A blade server blows its warm air out at the rear, where it also plugs into a midplane. This part closes that end. Datum: middle of the blade's front edge, underside; x right, y back, z up, mm.

- Air: 15 l/s at about 55 °C; no air opening wider than 8 across its diagonal, against radio leakage.
- Tray: floor's top at z 1, walls' inner faces x ±98.7 above z 34 and ±99.7 below z 31.5, rear edge at y 600. Flush 2.4 rivets at y 593: in the floor at x 0 and ±80, in the walls at z 41.
- Plugs, all z 7 to 20 and reaching y 601: x -75 to -41, -32.5 to -23.5, and -15 to 35.
- Circuit board: x ±97.5, ends at y 597, z 5 to 7.
- Lid: underside at z 49.2; it slides back over this part.
- Needed: 100,000 a year.

The air decides the face. Square holes of 5 at a pitch of 5.9 leave (5 / 5.9)² = 72% open, and their diagonal of 7.1 stays under 8. There are 157 of them, 3,925 mm² in all, so the air leaves at 0.015 / 0.003925 = 3.8 m/s. Most sit in a field of 31 x 4 above the plugs; two smaller fields fill the space beside them.

One window, 114 x 16, serves all three plugs, with at least 1 mm around them for play. The gaps it leaves between the plugs are 8.5 wide and up to 16 high, which misses the 8 mm limit; their leakage must be tested.

Each side has two wings. The face stops at x ±95.8, so with the upper wing alone a slit 2.9 to 3.9 wide and 35 high would stay open below it, beside the wall. A second 12 mm wing therefore runs from z 3 to z 31, with its outer face at x ±99.7 against the lower wall. It is bent a degree short of square, so its free edge stands out 0.2 and presses on the wall without a rivet. The openings left above and below it are at most 3.9 x 5, or 6.3 across, which is under the 8 mm limit.

It is 0.8 galvanised steel from a progressive die. A 12 mm foot turns forward on the floor, and the upper wing at each side, also 12 mm, is riveted to the wall, so five rivets hold it from three directions. The top edge ends at z 48.9, and the lid passes 0.3 above it. That leaves a slit 197 long from wall to wall, 3.2 high at its ends above the upper wings. It misses the 8 mm limit as well, and its leakage must be tested too.

CAD program (FreeCAD, mm):

```python
"""Rear panel."""

import FreeCAD as App
import Part
from FreeCAD import Vector

WIDTH, HEIGHT, LENGTH = 203, 50, 600
T = 0.8
TRAY_T = 1
BEND_R = 0.8
SIDE, TOP = WIDTH / 2 - T, HEIGHT - T
WALL = SIDE - TRAY_T
RIVET_HOLE = 2.5
REAR_RIVET, FLOOR_RIVET_X = (LENGTH - 7, 41), (-80, 0, 80)
BOARD_Z = 5
BOARD_T = 2
BOARD_TOP = BOARD_Z + BOARD_T
REAR_X = {"Power socket": -58, "Guide socket": -28, "Signal socket": 10}


def fillet_at(shape, radius, points):
    """Fillet the edges whose midpoints are given."""
    edges = [
        e for e in shape.Edges
        if any(e.CenterOfMass.distanceToPoint(p) < 0.001 for p in points)
    ]
    return shape.makeFillet(radius, edges)


def flanges(outer, low, high):
    """Strip with a side flange at each end."""
    inner = outer - T
    height = high - low
    middle = (low + high) / 2
    strip = Part.makeBox(2 * outer, 12, height, Vector(-outer, LENGTH - 12, low))
    strip = strip.cut(Part.makeBox(2 * inner, 12 - T, height, Vector(-inner, LENGTH - 12, low)))
    strip = fillet_at(strip, BEND_R, [Vector(x, LENGTH - T, middle) for x in (-inner, inner)])
    return fillet_at(strip, BEND_R + T, [Vector(x, LENGTH, middle) for x in (-outer, outer)])


edge = WALL - TRAY_T

# Rear face with the floor flange
half = edge - T / 2 - 2.5
profile = [
    Vector(-half, y, z)
    for y, z in (
        (LENGTH - 12, TRAY_T),
        (LENGTH, TRAY_T),
        (LENGTH, TOP - 0.3),
        (LENGTH - T, TOP - 0.3),
        (LENGTH - T, TRAY_T + T),
        (LENGTH - 12, TRAY_T + T),
    )
]
panel = Part.Face(Part.makePolygon(profile + profile[:1])).extrude(Vector(2 * half, 0, 0))
panel = fillet_at(panel, BEND_R, [Vector(0, LENGTH - T, TRAY_T + T)])
panel = fillet_at(panel, BEND_R + T, [Vector(0, LENGTH, TRAY_T)])
# Upper flanges for the rivets; lower ones, drawn pressed home, close the slits beside the face
panel = panel.multiFuse([flanges(edge, 36, 46), flanges(WALL, 3, 31)]).removeSplitter()

# Rivet holes
side_rivets = Part.makeCylinder(RIVET_HOLE / 2, 2 * SIDE, Vector(-SIDE, *REAR_RIVET), Vector(1, 0, 0))
floor_rivets = [
    Part.makeCylinder(RIVET_HOLE / 2, TRAY_T + 2 * T, Vector(x, REAR_RIVET[0], 0))
    for x in FLOOR_RIVET_X
]
panel = panel.cut([side_rivets] + floor_rivets)

# Socket opening
left, right = REAR_X["Power socket"] - 19, REAR_X["Signal socket"] + 27
bottom, top = BOARD_TOP - 1, 22
sockets = Part.makeBox(right - left, T, top - bottom, Vector(left, LENGTH - T, bottom))
sockets = fillet_at(
    sockets, 1, [Vector(x, LENGTH - T / 2, z) for x in (left, right) for z in (bottom, top)]
)
panel = panel.cut(sockets)

# Vents
vents = []
for x, z, columns, rows in ((0, 35.5, 31, 4), (65, 14.7, 9, 3), (-86, 14.7, 2, 3)):
    for i in range(columns):
        for j in range(rows):
            vent_x = x + (i - (columns - 1) / 2) * 5.9
            vent_z = z + (j - (rows - 1) / 2) * 5.9
            vents.append(Part.makeBox(5, T, 5, Vector(vent_x - 2.5, LENGTH - T, vent_z - 2.5)))
panel = panel.cut(vents)

result = panel.removeSplitter()
Part.show(result)
```
